In a fuel pump's linkage three levers share one 9.53 mm bush. This piece keeps them apart and also passes a return spring's force to the rocking arm. Measure from the bush's axis and the linkage's mid-plane, with x toward the arm.

The middle lever is 2 mm thick on the mid-plane and reaches up to y = 17.5. The outer levers' inner faces are 1.8 mm from the mid-plane on each side. All of them turn up to 7° against this piece.

The spring is 10.5 mm outside with 1.6 mm wire. It pushes toward +x at x = −3, y = 24, with up to 107 N, and must not slip off. The arm's face stands at x = 3.5, from y = 10.5 to 22.5, and is 9 mm thick; its top corner is rounded by 1.5 mm. The housing leaves room up to y = 32.

Oil is always present. 20,000 a year, and cheap.

Two spacers and a spring seat can be one folded strip. The piece is a saddle of 0.6 mm DC01, pierced and blanked flat, folded, zinc plated and then slipped over the middle lever.

Its cheeks stand 1.1 to 1.7 mm from the mid-plane. That leaves 0.1 mm beside the middle lever and 0.1 mm beside each outer one. Both have a 9.7 mm hole for the bush. The bridge that joins them is at y = 29.5, well above the middle lever and inside the housing.

On the spring's side each cheek has a spur that enters the coil. The two together measure 5.6 by 3.4 mm at the root, 6.6 mm across corners, inside the spring's 7.3 mm bore. The coil rests on the edges beside them.

The front edges meet the arm between about y = 17.5 and 21, where the force is about 107 × 24/19.5 = 130 N. Over 2 × 0.6 × 3.5 mm that is 31 MPa, so plain sheet will do.

CAD program (FreeCAD, mm):

```python
"""Link spacer. A saddle over the middle lever: it spaces the levers, and its cheeks hand the return spring's force to the rocking arm."""

import FreeCAD as App
import Part
from FreeCAD import Vector

HUB_X = 8.5
HEEL_X = 3.5
HEEL_Y = (14, 17.5)  # where the arm bears on the levers; it meets this piece above that
SPACER_T = 0.6
SPACER_Z = 1.1
SHIM_HOLE = 9.7
BRIDGE_Y = 29.5
SPUR_X, SPUR_Y = -3, 24  # the arm spring's seat
CHEEK = [(HEEL_X, HEEL_Y[1], 3), (HEEL_X - 1, 9.5, 3), (7, 3.5, 6), (7, -7, 6), (-7, -7, 6), (-7, 3, 6), (SPUR_X, 15, 3),
         (SPUR_X, SPUR_Y - 2.8, 0.3), (-7, SPUR_Y - 2, 1), (-7, SPUR_Y + 2, 1), (SPUR_X, SPUR_Y + 2.8, 0.3)]


def outline(corners, height):
    """A plate, centred on z = 0, from corners (x, y) or (x, y, radius)."""
    points = [Vector(c[0], c[1], -height / 2) for c in corners]
    plate = Part.Face(Part.makePolygon(points + points[:1])).extrude(Vector(0, 0, height))
    for x, y, radius in [c for c in corners if len(c) == 3]:
        corner = Vector(x, y, 0)
        edge = min(plate.Edges, key=lambda e: e.CenterOfMass.distanceToPoint(corner))
        plate = plate.makeFillet(radius, [edge])
    return plate


def rounded_box(length, width, height, radius):
    """A box, centred on the origin, with its edges along X rounded."""
    box = Part.makeBox(length, width, height, Vector(-length / 2, -width / 2, -height / 2))
    return box.makeFillet(radius, [e for e in box.Edges if e.BoundBox.XLength > length / 2])


sleeve = rounded_box(2 * HUB_X, 2 * BRIDGE_Y, 2 * (SPACER_Z + SPACER_T), 2 * SPACER_T)
gap = rounded_box(2 * HUB_X, 2 * (BRIDGE_Y - SPACER_T), 2 * SPACER_Z, SPACER_T)
cheeks = outline([*CHEEK, (SPUR_X, BRIDGE_Y + 1), (HEEL_X, BRIDGE_Y + 1)], 10)
shim_hole = Part.makeCylinder(SHIM_HOLE / 2, 10, Vector(0, 0, -5))

result = sleeve.cut(gap).common(cheeks).cut(shim_hole).removeSplitter()
Part.show(result)
```
